- Supports one corner of the deck on a laboratory dryer: a sheet shroud with a white plate on top of it, together 3.5 mm thick.
- From the bed plate's top, at 0, to the shroud's underside: 98.5 mm.
- Foot: an M6 stud stands on the bed plate, 12 mm long, with a flange Ø7.5 and 1 mm high. Frame tubes lie right under the plate there, so nothing can be reached from below.
- Head: one M4 × 12 screw comes down through plate and shroud, on the same axis as the stud.
- Load: someone leaning on the deck's corner, 250 N downward.
- Spilt alcohol and condensation may reach it.
- Four per machine, 160 a year.

Since the underside of the bed is closed off, the pillar has to be screwed down from above onto the stud. That makes hexagon bar the natural stock: a spanner grips it anywhere, and only the ends need turning. I use 13 mm across flats.

Its length is 98.5 mm, faced at both ends, because the four pillars together set the deck's level.

The foot has an M6 thread 14 mm deep, 2 mm more than the stud's length, so the pillar seats on the plate before the stud bottoms. A recess Ø8 × 2 mm clears the stud's flange. Without it the pillar would stand on the flange. In the head, the M4 screw reaches 8.5 mm into a thread 12 mm deep.

The weakest section is the foot's face, bevelled to Ø12 round the recess: 113 - 50 = 63 mm². It sees 250/63 = 4 MPa, so strength doesn't set the size.

303 turns easily and stands up to alcohol and damp without a coating, which would clog the threads.

The model, in build123d:

```python
"""Shroud pillar."""

import math
from build123d import *

M4 = (4, 0.7)
M6 = (6, 1)
DECK_Z = 930
SHEET = 1.5  # the shroud's thickness
BED_TOP = 830
PILLAR_AF, PILLAR_THREAD, PILLAR_RECESS = 13, 12, (8, 2)  # the recess clears a weld stud's flange
WELD_STUD_L = 12
LOW, CUT = (Align.CENTER, Align.CENTER, Align.MIN), Mode.SUBTRACT
HERE, OVER = Location(), Rot(180, 0, 0)


def out(at, z):
    return at * Pos(0, 0, z)


def rod(d, z0, z1, *places, mode=Mode.ADD):
    with Locations(*[out(at, z0) for at in places or [HERE]]):
        Cylinder(d / 2, z1 - z0, align=LOW, mode=mode)


def bore(d, z0, z1, *places):
    rod(d, z0, z1, *places, mode=CUT)


def hexagon(flats, z0, z1, at=HERE, mode=Mode.ADD):
    with BuildSketch(Plane(out(at, z0))) as section:
        RegularPolygon(flats / 2, 6, major_radius=False)
    extrude(section.sketch, z1 - z0, mode=mode)


def outline(points, plane=Plane.XY):
    """A closed sketch through (u, v) or (u, v, corner radius)."""
    with BuildSketch() as shape:
        Polygon(*[p[:2] for p in points], align=None)
        for p in points:
            if len(p) == 3:
                fillet(shape.vertices().sort_by_distance((*p[:2], 0))[0], p[2])
    return plane * shape.sketch


def turned(points, at=HERE, mode=Mode.ADD):
    """The profile (r, z), revolved about the z of a place."""
    revolve(at * outline(points, Plane.XZ), Axis(at), mode=mode)


def drill(d, depth, *places):
    for at in places:
        turned([(0, 0), (d / 2, 0), (d / 2, -depth), (0, -depth - 0.3 * d)], at, CUT)


def core(thread):
    """The tapping drill: stocked in tenths up to 14, and in quarters above."""
    d = thread[0] - thread[1]
    return round(d, 1) if d < 14 else round(4 * d) / 4


def tap(thread, depth, *places):
    """A blind thread; its core is drilled three pitches deeper."""
    bore(thread[0], -depth, 0, *places)
    drill(core(thread), depth + 3 * thread[1], *places)


def spanner_flats(flats, z0, z1, face=0):
    """Profile along a hexagon, whose corners it bevels at 30 degrees from the diameter of its face."""
    r, beyond = (face or flats - 1) / 2, 0.6 * flats
    bevel = (beyond - r) * math.tan(math.radians(30))
    return [(r, z0), (beyond, z0 + bevel), (beyond, z1 - bevel), (r, z1)]


def from_hexagon(flats, points):
    """The profile, turned on a hexagon bar."""
    turned(points)
    hexagon(flats, points[0][1] - 1, points[-1][1] + 1, mode=Mode.INTERSECT)


height = DECK_Z - SHEET - BED_TOP
thread = M4

with BuildPart() as post:
    from_hexagon(PILLAR_AF, [(0, 0), *spanner_flats(PILLAR_AF, 0, height), (0, height)])
    bore(PILLAR_RECESS[0], 0, PILLAR_RECESS[1])
    tap(M6, WELD_STUD_L + 2, OVER)
    tap(thread, PILLAR_THREAD, Pos(0, 0, height))

result = post.part
```
